- Mounts the elbow motor of a robot arm, shaft down, in the arm's outer frame. The elbow's reducer is bolted to the frame itself, so the arm's load does not pass through this part.
- Datum: the frame's seat, z = 0, on the elbow axis; x along the arm.
- Frame: bore Ø52 below the seat, a recess Ø103 round it, M5 threads at (±41, ±16). Sixteen screw heads on Ø62 lie sunk below the seat.
- Motor: 60 mm square, face at z = 10, pilot Ø50 × 3, four M5 screws on Ø70 from above.
- Motor hub Ø22, with a 22 × 35 × 7 shaft seal. Below it is grease, which must escape neither along the hub nor round the bore.
- A bracket for a panel stands on top, with M4 screws at (±12, ±45).
- Load: 1.9 N m from the motor, and hands pulling on the panel.
- Annual need: 1,000.

The motor has to be centred on the frame's bore and the seal on the motor's shaft. A disc turned from 6061-T6 does this with a spigot outside and stepped seats inside.

The disc is Ø102 × 10 mm, which puts the motor's face at the required height. Its Ø51.97 spigot reaches 7 mm into the bore and carries a groove 2 mm wide and 1.2 mm deep for a 1.5 mm O-ring. With the lip seal in its Ø35 seat, both ways out for the grease are closed.

The fixing screws at x = ±41 lie outside the motor's 30 mm half width. Motor and flange can therefore be built up on the bench and screwed down from above as one unit. Their heads sink 5 mm, flush with the top. The motor and bracket screws have threads in the disc itself, so no nuts are needed underneath.

CAD program (CadQuery, mm):

```python
"""J2 flange."""

import cadquery as cq

CLEAR = {2.5: 2.9, 3: 3.4, 4: 4.5, 5: 5.5, 6: 6.6, 8: 9}
COUNTERBORE = {3: 6, 4: 7.5, 5: 9.5}
PLAY, LEAD_IN = 0.03, 0.5  # off the diameter of every spigot; chamfer of every seat


def both_sides(*points):
    return [(x, side * y) for x, y in points for side in (-1, 1)]


FRAME_60 = dict(pilot=50, pilot_h=3, holes_d=70)
SIZE_25 = dict(motor=14)
GROOVE_DEPTH = 1.2
SEAL_D, SEAL_T, SEAL_BACK = 35, 7, 26  # DIN 3760 22 x 35 x 7
J2_BORE = 52
J2_FLANGE_D, J2_FLANGE_T, J2_SPIGOT = 102, 10, 7
SPIGOT_GROOVE = (-4.5, -2.5)
J2_FLANGE_SCREWS = both_sides((-41, 16), (41, 16))
BRACKET_FEET = both_sides((-12, 45), (12, 45))


def motor_bore(face, way, through=SIZE_25["motor"]):
    """Pilot seat of a 60 mm servo, shoulder and lip seal seat, from the motor's face inward."""
    pilot, c, depth = FRAME_60["pilot"] / 2, LEAD_IN, SIZE_25["motor"]
    shoulder = FRAME_60["pilot_h"] + c
    steps = [
        (pilot + c, 0),
        (pilot, c),
        (pilot, shoulder),
        (SEAL_BACK / 2, shoulder),
        (SEAL_BACK / 2, depth - SEAL_T),
        (SEAL_D / 2, depth - SEAL_T),
        (SEAL_D / 2, through - c),
        (SEAL_D / 2 + c, through),
    ]
    return [(r, face + way * z) for r, z in steps]


def j2_flange_outside():
    r, spigot, c = J2_FLANGE_D / 2, (J2_BORE - PLAY) / 2, LEAD_IN
    return [
        (spigot - c, -J2_SPIGOT),
        (spigot, c - J2_SPIGOT),
        (spigot, 0),
        (r - c, 0),
        (r, c),
        (r, J2_FLANGE_T - c),
        (r - c, J2_FLANGE_T),
    ]


flange = (
    cq.Workplane("XZ")
    .polyline(j2_flange_outside() + motor_bore(J2_FLANGE_T, -1, J2_FLANGE_T + J2_SPIGOT))
    .close()
    .revolve(360, (0, 0), (0, 1))
)

groove = (
    cq.Workplane("XY", origin=(0, 0, SPIGOT_GROOVE[0]))
    .circle(J2_BORE / 2)
    .circle(J2_BORE / 2 - GROOVE_DEPTH)
    .extrude(SPIGOT_GROOVE[1] - SPIGOT_GROOVE[0])
)

result = (
    flange.cut(groove)
    .copyWorkplane(cq.Workplane("XY", origin=(0, 0, J2_FLANGE_T)))
    .pushPoints(J2_FLANGE_SCREWS)
    .cboreHole(CLEAR[5], COUNTERBORE[5], 5)
    .copyWorkplane(cq.Workplane("XY", origin=(0, 0, J2_FLANGE_T)))
    .polarArray(FRAME_60["holes_d"] / 2, 45, 360, 4)
    .hole(5)
    .copyWorkplane(cq.Workplane("XY", origin=(0, 0, J2_FLANGE_T)))
    .pushPoints(BRACKET_FEET)
    .hole(4)
)
```
